The last piece of a robot arm turns with its sixth joint and carries the tool. Its tool face must follow ISO 9409-1-50-4-M6: a 63 mm face, a 31.5 mm pilot bore, four M6 threads on a 50 mm circle and a 6 mm dowel hole. That face lies 35 mm from the joint's seam.

The joint ends in a spigot, 85.9 mm across and 9 mm long. It has eight radial M3 threads 4.5 mm from the seam and a 3 mm dowel at 38.5 mm radius in its end, midway between two of the threads. The housing above is 96 mm across. A cable comes down the middle of the joint and must reach an M8 x 1 tool socket, which opens to the side.

Design for 82 N m of twist, 25 N m of bending and 245 N of pull. Carton dust and splashes are normal. Production is 100 a year.

Nearly every feature is round about one axis, so the flange is turned from 6061-T6 and then drilled from both ends and the side.

The joint side is an 86 mm bore, 9 mm deep, with eight countersunk holes through its rim. At 82 N m each M3 screw takes 82 / 0.043 / 8 = 240 N, even without the dowel's help. The rim is 96 mm across, like the housing, with a 1 mm rebate for a band over the screw heads.

Behind the socket the flange is hollow, 68 mm across and 16 mm long. There the cable turns outward to the M8 x 1 thread in the 88 mm waist, which has a small flat as its seat. The end wall left below is 10 mm thick, so the M6 threads have 10 mm and go right through.

Behind the pilot a 20 mm bore takes a press-in cap. The four threads are open to the hollow until the tool's screws fill them.

The 86 mm bore has 0.05 mm of play all round the spigot, open at the seam, and the band covers only the screw heads, so a dry fit would let splashes into the hollow. The drawing therefore calls for flange sealant on the spigot's side and end, and for thread locker on the tool's screws, which seals their threads too. Sealant that squeezes out at the seam is wiped off, so that the joint turns freely, and it is renewed whenever the flange has been off.

The model, in CadQuery:

```python
"""Tool flange. ISO 9409-1-50-4-M6 face, with the tool's socket in its side."""

import cadquery as cq

FLANGE = 121
J6_SEAM = 86
BAND_T = 1
LEAD_IN = 0.5
OD = 96
BORE, DEPTH, LEDGE, ROW, DOWEL = 86, 9, 9, 4.5, 3
SCREW, SCREW_COUNT = 3, 8
TOOL_BOSS, TOOL_PCD, TOOL_PILOT, TOOL_WAIST = 63, 50, 31.5, 88  # the first three are those of ISO 9409-1-50-4-M6
CLEAR = 3.4
SINK, PROUD = 0.4, 0.1  # a countersunk head lies under a curved face, and its hole starts over it
TOOL_FLANGE_L = FLANGE - J6_SEAM
END_CAP = (20, 4)


def steps(outside, inside):
    """Half section of a turned piece, as (radius, z). Both lists run z, diameter, z, diameter ... z. Every outer corner gets a lead-in."""
    def side(row):
        return [(row[k] / 2, row[k + e]) for k in range(1, len(row), 2) for e in (-1, 1)]

    points, out = [cq.Vector(*p) for p in side(outside) + side(inside)[::-1]], []
    for a, b, c in zip(points[-1:] + points, points, points[1:] + points[:1]):
        lead = min(LEAD_IN, 0.3 * (a - b).Length, 0.3 * (c - b).Length)
        convex = (b - a).cross(c - b).z > 0 and b.x > 0
        out += [b + (a - b).normalized() * lead, b + (c - b).normalized() * lead] if convex else [b]
    return [(round(p.x, 3), round(p.y, 3)) for p in out]


def tool_flange_section():
    face = -TOOL_FLANGE_L
    return steps([face, TOOL_BOSS, face + 5, TOOL_WAIST, -DEPTH - 3, OD, -DEPTH, OD - 2 * BAND_T, 0],
                 [face, TOOL_PILOT, face + 6, END_CAP[0], face + 6 + END_CAP[1], BORE - 2 * LEDGE, -DEPTH, BORE, 0])


def seam_screw():
    """Cutter for one radial screw of the socket, on the +x side."""
    outside = OD / 2 - BAND_T + PROUD
    top = 1.12 * SCREW + SINK + PROUD + BAND_T
    end = outside + BAND_T  # the cutter's cone goes on past the edge of a band's rebate
    return (
        cq.Workplane("XZ", origin=(0, 0, -ROW))
        .polyline([(BORE / 2 - 1, 0), (end, 0), (end, top), (end - top + CLEAR / 2, CLEAR / 2), (BORE / 2 - 1, CLEAR / 2)])
        .close()
        .revolve(360, (0, 0), (1, 0))
    )


def reamed(origin, facing, d, depth):
    """Cutter for a dowel's hole in a face that looks up or down."""
    mouth = cq.Plane(origin=origin, xDir=(1, 0, 0), normal=(0, 0, -facing))
    drilled = cq.Workplane(mouth).circle(d / 2 - 0.1).extrude(depth + 1)
    return cq.Workplane(mouth).circle(d / 2).extrude(depth).union(drilled)


# Fitted with flange sealant on the spigot's side and end, and thread locker on the tool's screws: they keep splashes out of the hollow
flange = cq.Workplane("XZ").polyline(tool_flange_section()).close().revolve(360, (0, 0), (0, 1))

for k in range(SCREW_COUNT):
    flange = flange.cut(seam_screw().rotate((0, 0, 0), (0, 0, 1), 360 * (k + 0.5) / SCREW_COUNT))
flange = flange.cut(reamed((0, (BORE - LEDGE) / 2, -DEPTH), 1, DOWEL, DOWEL + 1))

tool_screws = cq.Workplane("XY", origin=(0, 0, -TOOL_FLANGE_L)).polarArray(TOOL_PCD / 2, 45, 360, 4).circle(6 / 2).extrude(10)
flange = flange.cut(tool_screws).cut(reamed((TOOL_PCD / 2, 0, -TOOL_FLANGE_L), -1, 6, 7))

tool_plug = (1 - TOOL_WAIST / 2, 0, -20)
flange = flange.cut(cq.Workplane("YZ", origin=tool_plug).circle(13 / 2).extrude(-1.5))
flange = flange.cut(cq.Workplane("YZ", origin=tool_plug).circle(8 / 2).extrude(10))

result = flange
```
